Inside a robot's forearm, torque for the tilting wrist passes from a wheel at the rear to a gear at the front, while an 18 mm shaft for another axis turns independently through the middle. From the rear bearing's back face, forward positive: the wheel's hub lies from −22 to 0, and ball bearings of 30 mm bore from 0 to 13 and 849 to 862 mm. Oil seals for a 34 mm shaft lie at 14 to 21 and 841 to 848 mm, and the gear from 862 to 891 mm. Neighbours limit the length to −26 and 895 mm. The inner shaft needs a 24 × 4 mm seal at the rear end, and an 18 × 21 × 15 mm bush under each bearing. Peak torque is 84 N m at up to 200 rpm, reversing; 400 a year.

A long shaft with another inside it is best started from drawn tube. I take 42CrMo4, 35 mm outside and 20 mm inside, have its skin centreless ground to 34 mm, +0.05/0, and then machine only the ends, which pass through the lathe's spindle. A tube drawn to 34 mm may be 0.15 mm under size, and its seal lands would then not clean up. The bore leaves 1 mm round the inner shaft.

At 84 N m the tube carries 12 MPa and twists by about half a degree, so stiffness counts more than strength. The total length is 920 mm, which leaves 0.5 mm to the neighbours at each end.

The ends step down to 30 mm for bearings, wheel and gear. The seal lands are ground to 33.94 mm, 0.03 mm below the tube's skin. Inside, 21 mm seats hold the bushes against shoulders.

Keys of the low form sink 3.1 mm and leave 1.4 mm of wall above the bush bore; normal ones, sunk 4 mm, would leave 0.5 mm. Since that wall is thin, wheel and gear are also shrunk on. A circlip groove backs each.

The part in FreeCAD (millimetres):

```python
"""Outer shaft, along z: +z points forward, and the rear bearing's back face lies at z = 184."""

import FreeCAD as App
import Part
from FreeCAD import Vector


class Ring:
    """Bearings, seals, nuts, circlips."""

    def __init__(self, bore, outside, width):
        self.bore, self.outside, self.width = bore, outside, width


EDGE = 0.5  # chamfer of turned edges
SNUG = 0.01
LAND = 0.06  # what is ground off the tube's diameter for a seal

FOREARM = 1270
WHEEL_5_START = 162
OUTER_BEARING = Ring(30, 55, 13)
OUTER_SEAL = Ring(34, 50, 7)
INNER_SEAL = Ring(18, 24, 4)
FLOAT = 1  # free room behind an outer ring that slides in its seat
SPINDLE_START = 184
REAR_SEAL_FLOOR = SPINDLE_START + OUTER_BEARING.width + FLOAT + OUTER_SEAL.width
TUBE_FLOOR = -224
SHAFT_5_TEETH_END = -195
CLIP_30 = Ring(28.6, 37, 1.5)
SHAFT_5_KEYS = [(30, start, 20, 8, 3.1) for start in (163.5, FOREARM - 218)]  # the low form, for the tube's wall
OUTER_SHOULDER, OUTER_START, OUTER_END = FOREARM + TUBE_FLOOR - OUTER_BEARING.width, 158.5, FOREARM - 191.5
FRONT_SEAL_FLOOR = OUTER_SHOULDER - 1 - OUTER_SEAL.width
SHAFT_BUSH = Ring(18, 21, 15)
BUSH_FLOORS = SPINDLE_START + SHAFT_BUSH.width, FOREARM + TUBE_FLOOR - SHAFT_BUSH.width


def keyseat(shaft, start, length, width, sunk):
    """The cutter's sweep for a DIN 6885 A key on the +X side."""
    floor, r = shaft / 2 - sunk, width / 2
    z0, z1 = start + r, start + length - r
    a, b = Vector(floor, -r, z0), Vector(floor, r, z0)
    c, d = Vector(floor, r, z1), Vector(floor, -r, z1)
    slot = Part.Wire([
        Part.Arc(a, Vector(floor, 0, start), b).toShape(),
        Part.LineSegment(b, c).toShape(),
        Part.Arc(c, Vector(floor, 0, start + length), d).toShape(),
        Part.LineSegment(d, a).toShape(),
    ])
    return Part.Face(slot).extrude(Vector(sunk + 1, 0, 0))


# radii
seat = (30 + SNUG) / 2
land = (34 - LAND) / 2
tube = 34 / 2
groove = CLIP_30.bore / 2
seal = INNER_SEAL.outside / 2
bush = SHAFT_BUSH.outside / 2
bore = 20 / 2

bearing_end = SPINDLE_START + OUTER_BEARING.width
seal_end = OUTER_START + INNER_SEAL.width
front_clip = FOREARM + SHAFT_5_TEETH_END

# half section: (radius, z)
outside = [
    (seat - EDGE, OUTER_START),
    (seat, OUTER_START + EDGE),
    (seat, WHEEL_5_START - 1.6),
    (groove, WHEEL_5_START - 1.6),
    (groove, WHEEL_5_START),
    (seat, WHEEL_5_START),
    (seat, bearing_end),
    (land - EDGE, bearing_end),
    (land, bearing_end + EDGE),
    (land, REAR_SEAL_FLOOR + 3),
    (tube, REAR_SEAL_FLOOR + 3),
    (tube, FRONT_SEAL_FLOOR - 3),
    (land, FRONT_SEAL_FLOOR - 3),
    (land, OUTER_SHOULDER - EDGE),
    (land - EDGE, OUTER_SHOULDER),
    (seat, OUTER_SHOULDER),
    (seat, front_clip),
    (groove, front_clip),
    (groove, front_clip + 1.6),
    (seat, front_clip + 1.6),
    (seat, OUTER_END - EDGE),
    (seat - EDGE, OUTER_END),
]
inside = [
    (seal + EDGE, OUTER_START),
    (seal, OUTER_START + EDGE),
    (seal, seal_end),
    (bush + EDGE, seal_end),
    (bush, seal_end + EDGE),
    (bush, BUSH_FLOORS[0]),
    (bore, BUSH_FLOORS[0]),
    (bore, BUSH_FLOORS[1]),
    (bush, BUSH_FLOORS[1]),
    (bush, OUTER_END - EDGE),
    (bush + EDGE, OUTER_END),
]
points = [Vector(r, 0, z) for r, z in outside + inside[::-1]]
section = Part.Face(Part.makePolygon(points + points[:1]))

shaft = section.revolve(Vector(0, 0, 0), Vector(0, 0, 1), 360)
for key in SHAFT_5_KEYS:
    shaft = shaft.cut(keyseat(*key))

result = shaft
Part.show(result)
```
